Four of these hang under a sack gripper's frame, two for each jaw, and carry the jaws' swing shafts.

Datum: shaft axis, and the inner face of the bearing.
- Frame: a flat underside 65 mm above the axis. Two M8 screws come down through it, 29 mm either side of the axis and 12 mm outward of the datum, and stand out 20 mm.
- Bearing: 47 mm outside, 12 mm wide, on a 25 mm journal that goes on outward. The shaft's shoulder pushes the bearing outward, and the part must stop it.
- A swinging arm starts 34 mm outward of the datum.
- Sacks pass below: stay within 40 mm under the axis.
- Load across the shaft: 1.2 kN in any direction.
- The gripper's weight comes off the payload.
- 1,200 a year, for dusty halls.

The block is lightly loaded and should be light, so it is 6061 aluminium. I saw it 102 mm long from 80 × 25 mm flat bar, the nearest stock size. The inner face is milled to leave 24 mm, and the top end to leave 100, parallel to the bore, since a sawn end could tilt the bearing. Only the bore and two threads remain to machine.

The bearing seat is 46.98 mm, a light press fit, and 12 mm deep from the inner face. Behind it the hole narrows to 38 mm. That shoulder holds the outer ring, so a pair of blocks traps the shaft between them without circlips. The 24 mm thickness leaves 10 mm to the swinging arm.

Sideways, 1.2 kN at 65 mm below the frame pulls one screw with 1,200 × 65 / 58 = 1.3 kN, which is small for M8. The threads are 24 mm deep, since aluminium needs the length, and lie in the middle of the thickness. Below the axis the block ends at 35 mm, with 11.5 mm of wall under the bearing.

The model, in build123d:

```python
"""Bearing block. The shaft axis is Z, which points outward from the bearing's inner face at Z = 0; Y points up to the frame."""

import math
from collections import namedtuple
from build123d import *

STOCK = 4
LEAD_IN = 1
PITCH = {3: 0.5, 4: 0.7, 5: 0.8, 6: 1, 8: 1.25, 10: 1.5, 12: 1.75, 16: 2, 20: 2.5}
TIGHT = 0.04  # off a bore that a bearing is pressed into; this block takes half of it
BOX_H = 70
RAIL_H = 80
SWING_Z = -225
BEAM_T = 10
BLOCK_W = 80
BLOCK_T = 24
BLOCK_SCREWS = 29
UP = Vector(0, 0, 1)
DOWN = Vector(0, 0, -1)
FRONT = Vector(1, 0, 0)
LEFT = Vector(0, 1, 0)


def polar(r, angle):
    return Vector(r * math.cos(math.radians(angle)), r * math.sin(math.radians(angle)))


def corners(*points):
    """A polygon of (x, y) or (x, y, corner radius)."""
    turns = []
    for a, b, c in zip(points[-1:] + points[:-1], points, points[1:] + points[:1]):
        tip, r = Vector(b[:2]), b[2] if len(b) > 2 else 0
        u, v = (Vector(a[:2]) - tip).normalized(), (Vector(c[:2]) - tip).normalized()
        half = math.radians(u.get_angle(v)) / 2
        turns.append((tip + u * r / math.tan(half), tip + (u + v).normalized() * (r / math.sin(half) - r), tip + v * r / math.tan(half)) if r else (tip,))
    edges = []
    for turn, following in zip(turns, turns[1:] + turns[:1]):
        edges += [Edge.make_three_point_arc(*turn)] if len(turn) == 3 else []
        edges.append(Edge.make_line(turn[-1], following[0]))
    return Face(Wire(edges))


def belt(*circles):
    """The outline that a taut belt takes, anticlockwise round circles (x, y, r); a negative r is a hollow."""
    runs = []
    for (x0, y0, r0), (x1, y1, r1) in zip(circles, circles[1:] + circles[:1]):
        side = math.degrees(math.atan2(y1 - y0, x1 - x0) + math.asin((r0 - r1) / math.hypot(x1 - x0, y1 - y0))) - 90
        runs.append((Vector(x0, y0) + polar(r0, side), Vector(x1, y1) + polar(r1, side)))
    edges = []
    for (a, b), (c, _) in zip(runs, runs[1:] + runs[:1]):
        edges += [Edge.make_line(a, b), Edge.make_tangent_arc(b, b - a, c)]
    return Face(Wire(edges))


def oblong(x0, y0, x1, y1, r=0):
    return corners((x0, y0, r), (x1, y0, r), (x1, y1, r), (x0, y1, r))


def spun(*points):
    """A body of revolution about Z from (radius, height) or (radius, height, corner radius)."""
    with BuildPart() as body:
        revolve(Plane.XZ * corners(*points), Axis.Z)
    return body.part


Cut = namedtuple("Cut", "kind way spots d depth more")


def facing(spot, way):
    """The plane through a point that looks along way."""
    across = LEFT if abs(way.X) > 0.9 else FRONT
    return Plane(spot, x_dir=across - way * across.dot(way), z_dir=way)


def feature(kind, way, spots, d, depth, **more):
    return Cut(kind, way, [Vector(s) for s in (spots if isinstance(spots, list) else [spots])], d, depth, more)


def seat(way, spots, d, depth, cored=0, through=False, wall=None, lead=True):
    """A fitted bore with a lead-in, unless the casting has one; wall: the metal at each end of a bore through a fork."""
    return feature("seat", way, spots, d, depth, cored=cored, through=through, wall=wall, lead=lead)


def pocket(way, spots, d, depth, cored=0):
    return feature("pocket", way, spots, d, depth, cored=cored)


def tapped(way, spots, size, depth):
    return feature("tap", way, spots, size, depth)


def tap_drill(size):
    return {8: 6.8, 12: 10.2}.get(size, size - PITCH[size])


def cutter_room(cut):
    """What one cut takes away, with its mouth at the origin."""
    r, deep, point = cut.d / 2, cut.depth, math.tan(math.radians(20))
    if cut.kind == "window":
        (length, width), above = cut.more["size"], cut.more["stock"]
        with BuildPart() as room:
            with BuildSketch(Plane.XY.offset(above)):
                SlotOverall(length, width) if cut.d == width else RectangleRounded(length, width, r)
            extrude(amount=-above - deep)
        return room.part
    if cut.kind == "keyseat":
        return plate(belt(*[(0, side * (cut.more["length"] / 2 - r), r) for side in (-1, 1)]).moved(Pos(0, 0, -deep)), deep)
    if cut.kind == "centre":
        return spun((0, 0), (r, 0), (0, -deep))
    if cut.kind == "spigot":
        return spun((r - LEAD_IN, 0), (r, -LEAD_IN), (r, -deep), (cut.more["outer"] / 2, -deep), (cut.more["outer"] / 2, 0))
    if cut.kind == "face":
        side = [(r, deep + 2 * STOCK), (r, 0), (0, 0)]
    elif cut.kind == "seat" and cut.more["lead"]:
        side = [(r + LEAD_IN, 0), (r, -LEAD_IN)] + ([(r, LEAD_IN - deep), (r + LEAD_IN, -deep)] if cut.more["through"] else [(r, -deep)]) + [(0, -deep)]
    elif cut.kind == "edge":  # of a round opening
        side = [(r + 2 * deep, deep), (r - deep, -2 * deep), (0, -2 * deep)]
    elif cut.kind == "groove":
        side = [(r, -deep), (r, -deep - cut.more["width"]), (0, -deep - cut.more["width"])]
    elif cut.kind == "tap":
        core, floor = tap_drill(cut.d) / 2, -deep - 3 * PITCH[cut.d]
        side = [(r, 0), (r, -deep), (core, -deep), (core, floor), (0, floor - core * point)]
    elif cut.kind == "ream":
        side = [(r, 0), (r, -deep), (r - 0.04, -deep), (r - 0.04, -deep - 2), (0, -deep - 2 - r * point)]
    elif "countersink" in cut.more:
        rim = cut.more["countersink"] / 2
        side = [(rim + 0.5, 0.5), (r, r - rim), (r, -deep), (0, -deep - r * point)]
    else:
        side = [(r, 0), (r, -deep), (0, -deep - r * point * (cut.kind == "drill"))]
    return spun((0, side[0][1]), *side)


def machine(cuts):
    """Takes the cuts out of the part that is being built."""
    rooms = [facing(spot, cut.way).location * room for cut in cuts for room in [cutter_room(cut)] for spot in cut.spots]
    if rooms:
        add(rooms, mode=Mode.SUBTRACT)


def plate(flat, thickness, cuts=()):
    with BuildPart() as piece:
        extrude(flat, thickness, dir=UP)
        machine(cuts)
    return piece.part


RAIL_UNDER = -BOX_H - RAIL_H
SWING_BEARING = (25, 47, 12)
BLOCK_TOP = RAIL_UNDER - BEAM_T - SWING_Z
BLOCK_UNDER = -35
BLOCK_CUTS = [seat(DOWN, (0, 0, 0), SWING_BEARING[1] - TIGHT / 2, SWING_BEARING[2]), pocket(DOWN, (0, 0, SWING_BEARING[2]), 38, BLOCK_T - SWING_BEARING[2] + 0.5),
              tapped(LEFT, [(x, BLOCK_TOP, BLOCK_T / 2) for x in (-BLOCK_SCREWS, BLOCK_SCREWS)], 8, 24)]
flat = oblong(-BLOCK_W / 2, BLOCK_UNDER, BLOCK_W / 2, BLOCK_TOP)
thickness = BLOCK_T
cuts = BLOCK_CUTS

with BuildPart() as piece:
    extrude(flat, thickness, dir=UP)
    machine(cuts)

result = piece.part
```
